We need a link that hangs a robot's forearm from its elbow servo. Two identical ones lie face to face in each arm, so 80 a year.

Datum is the elbow axis. There the link is screwed to a 21 mm disc horn with four M3 threads on a 14 mm circle. The horn's centre screw has a 5.6 mm head and must stay within a driver's reach.

The forearm block begins 48 mm below the axis. Each link enters a slot there, 33.2 mm wide and 3 mm deep, that ends at 86 mm. An M6 bolt crosses the block at 72 mm.

The elbow servo stalls at 1.86 N m. If the fingertip is blocked while the shoulder drives, the pair is also bent fore and aft with 1.56 N m at the elbow axis.

The slot fixes a flat strip 3 mm thick, so I laser-cut it from the same plywood as the block. It is 33 mm wide for 0.2 mm of play and runs to 86 mm, the full depth of the slot.

The upper end is a half circle of 16.5 mm radius round the horn. It has four 3.2 mm screw holes and a 6.2 mm hole for the driver. At stall each horn screw carries 1.86 / (4 × 0.007) = 66 N.

Bending is worst across the middle row of holes, where 20.4 mm of width is left. Two glued links see 1,560 / (20.4 × 6² / 6) = 13 MPa there. A single one would see about 51 MPa, too much to trust thin plywood with.

The 6.4 mm hole for the cross bolt leaves 10.8 mm of wood to the lower end.

The part in OpenSCAD (millimetres):

```openscad
// Forearm link.

$fn = 96;

PLY = 3; // thickness of the sheet
M3_CLEAR = 3.2;
M6_CLEAR = 6.4;
HORN_PCD = 14;
HORN_HOLES = [[HORN_PCD / 2, 0], [0, HORN_PCD / 2], [-HORN_PCD / 2, 0], [0, -HORN_PCD / 2]];
DRIVER_HOLE = 6.2; // over a horn's centre screw
LINK_W = 33;
LINK_L = 86;
LINK_BOLT = 72;

module holes(d, places) {
    for (p = places)
        translate(p) circle(d = d);
}

linear_extrude(PLY)
    difference() {
        union() {
            circle(d = LINK_W);
            translate([0, -LINK_W / 2]) square([LINK_L, LINK_W]);
        }
        holes(DRIVER_HOLE, [[0, 0]]);
        holes(M3_CLEAR, HORN_HOLES);
        holes(M6_CLEAR, [[LINK_BOLT, 0]]);
    }
```
